- The bearing on which a timber grapple swings freely under its loader's jib.
- It crosses the grapple's hanger, a 50 mm square tube with 4 mm walls and 25 mm holes, and is fixed in it.
- Datum: the hanger's middle. The jib's two cheeks have their inner faces 52 mm to each side.
- A fixed steel pin, 15.9 mm in diameter, runs through and brings grease to a point 20 mm from the middle.
- Load: 1.8 kN hanging, more when a log jerks.
- Slow swinging, rain and bark dust.
- 100 a year.

The swing is slow and the pressure low: 1.8 kN on 16 × 103 mm is about 1.1 MPa. Greased steel on steel will do, so there is no bush.

The sleeve is turned from S355, 24.9 mm outside, to slip into the hanger's 25 mm holes and be welded at both walls. Its wall of about 4.5 mm stands the weld.

It is 103 mm long, far longer than the hanger is wide. It thus reaches to within 0.5 mm of each cheek, keeps the grapple central without spacers, and spreads a sideways jerk over a long bearing.

Welding draws the bore out of round, so it is reamed to 16 mm afterwards. That leaves 0.1 mm on the pin for grease.

CAD program (build123d, mm):

```python
"""Hanger sleeve."""

import math
from build123d import *

PIN = 16
END_PLAY = 0.5
POST_Y = 37


def corner(before, at, after, r):
    """Start, middle and end of the arc of radius r in a corner; a negative r gives a chamfer's ends."""
    a, b = (before - at).normalized(), (after - at).normalized()
    half = math.radians(a.get_angle(b)) / 2
    leg = r / math.tan(half) if r > 0 else -r
    return at + a * leg, at + (a + b).normalized() * (r / math.sin(half) - r), at + b * leg


def route(points, radii, close=False):
    """Lines through the points, with the corners rounded."""
    turns = [corner(points[k - 1], p, points[(k + 1) % len(points)], r) if r else (p, p, p) for k, (p, r) in enumerate(zip(points, radii))]
    edges = []
    for k, ((a, mid, b), r) in enumerate(zip(turns, radii)):
        if r:
            edges.append(Edge.make_three_point_arc(a, mid, b) if r > 0 else Edge.make_line(a, b))
        if (close or k + 1 < len(turns)) and (turns[(k + 1) % len(turns)][0] - b).length > 1e-6:
            edges.append(Edge.make_line(b, turns[(k + 1) % len(turns)][0]))
    return Wire(edges)


def outline(*corners):
    """A polygon; a third number rounds its corner, or chamfers it if negative."""
    return Face(route([Vector(*c[:2]) for c in corners], [c[2] if len(c) > 2 else 0 for c in corners], True))


def lathe(*profile, mode=Mode.ADD):
    """Revolves (diameter, z, corner) points about z."""
    revolve(Plane.XZ * outline(*((p[0] / 2, *p[1:]) for p in profile)), Axis.Z, mode=mode)


def ring(outside, bore, start, end, edge=0.5):
    lathe((bore, start, -edge * bool(bore)), (outside, start, -edge), (outside, end, -edge), (bore, end, -edge * bool(bore)))


JIB_CHEEK_Y = POST_Y + 15 + 4
outside = 24.9
bore = PIN
length = 2 * (JIB_CHEEK_Y - 4 - END_PLAY)

with BuildPart() as part:
    ring(outside, bore, -length / 2, length / 2)

result = part.part
```
